The terminal stem of a high-voltage disconnector stands upright in a bell-shaped housing that is open below. We need the piece that carries the stem's foot across that opening.

Requirements, with the stem's axis and the insulator's top face as datum:
- Two bosses in the housing face down, 13 mm above the insulator. Each has an M6 thread, 55 mm to either side of the axis. The wall behind each thread is 64 mm from the axis.
- A nylon bush, Ø25 with a Ø36 flange on top, is pressed in on the axis and guides the stem.
- The conductor pushes down with 500 N. Its 750 N side pull, applied above the upper bush, reaches the foot as about 520 N.
- Nothing, screw heads included, may touch the insulator.
- The head is assembled and tested on a bench before it meets the insulator.
- Damp outdoor air.
- Yearly need: 1,800.

A flat bar across the bell's mouth does the job, and lets the head be finished before it is bolted to its insulator. It is laser-cut from 5 mm plate, which needs no tooling, and the bush's Ø25 seat is reamed.

The outline follows the bending: a Ø42 eye round the bush, tapering to Ø16 ends at the screws. The ends reach 63 mm from the axis, 1 mm short of the housing's wall.

The weakest section is beside the bush, where 42 − 25 = 17 mm of width remains. With 500 N at mid-span, 500 × 110/4 = 13,750 N·mm on a modulus of 17 × 5²/6 = 71 mm³ gives about 195 MPa. S235 would have little in hand, so the plate is S355.

Height limits the thickness. Below the bosses, 5 mm of plate, a 1.6 mm lock washer and a 4 mm screw head leave 2.4 mm above the insulator. Zinc plating keeps off rust without filling the holes.

The part in CadQuery (millimetres):

```python
"""Stem bridge. It spans the bell's mouth, so that a head is built and tested before it meets its insulator.
The stem's axis is x = y = 0; z = 0 is the plate's underside, 8 mm above the insulator's top face."""

from math import acos, cos, degrees, radians, sin
import cadquery as cq

CLEAR = {4: 4.5, 5: 5.5, 6: 6.6, 8: 9, 10: 11, 12: 14, 16: 18}  # clearance holes
STEM_BRIDGE_T = 5
STEM_BRIDGE_W = 42
STEM_BRIDGE_END = 16
BRIDGE_SCREWS = [(0, s * 55) for s in (-1, 1)]
FOOT_BUSH_D = 25


def polar(r, angle, centre=(0, 0)):
    return (centre[0] + r * cos(radians(angle)), centre[1] + r * sin(radians(angle)))


hub, tip, reach = STEM_BRIDGE_W / 2, STEM_BRIDGE_END / 2, BRIDGE_SCREWS[1][1]
touch = degrees(acos((hub - tip) / reach))
lower, upper = BRIDGE_SCREWS

result = (
    cq.Workplane("XY")
    .moveTo(*polar(hub, 90 - touch))
    .lineTo(*polar(tip, 90 - touch, upper))
    .threePointArc((0, reach + tip), polar(tip, 90 + touch, upper))
    .lineTo(*polar(hub, 90 + touch))
    .threePointArc((-hub, 0), polar(hub, 270 - touch))
    .lineTo(*polar(tip, 270 - touch, lower))
    .threePointArc((0, -reach - tip), polar(tip, 270 + touch, lower))
    .lineTo(*polar(hub, 270 + touch))
    .threePointArc((hub, 0), polar(hub, 90 - touch))
    .close()
    .extrude(STEM_BRIDGE_T)
    .faces(">Z")
    .workplane(origin=(0, 0, 0))
    .hole(FOOT_BUSH_D)
    .pushPoints(BRIDGE_SCREWS)
    .hole(CLEAR[6])
)
```
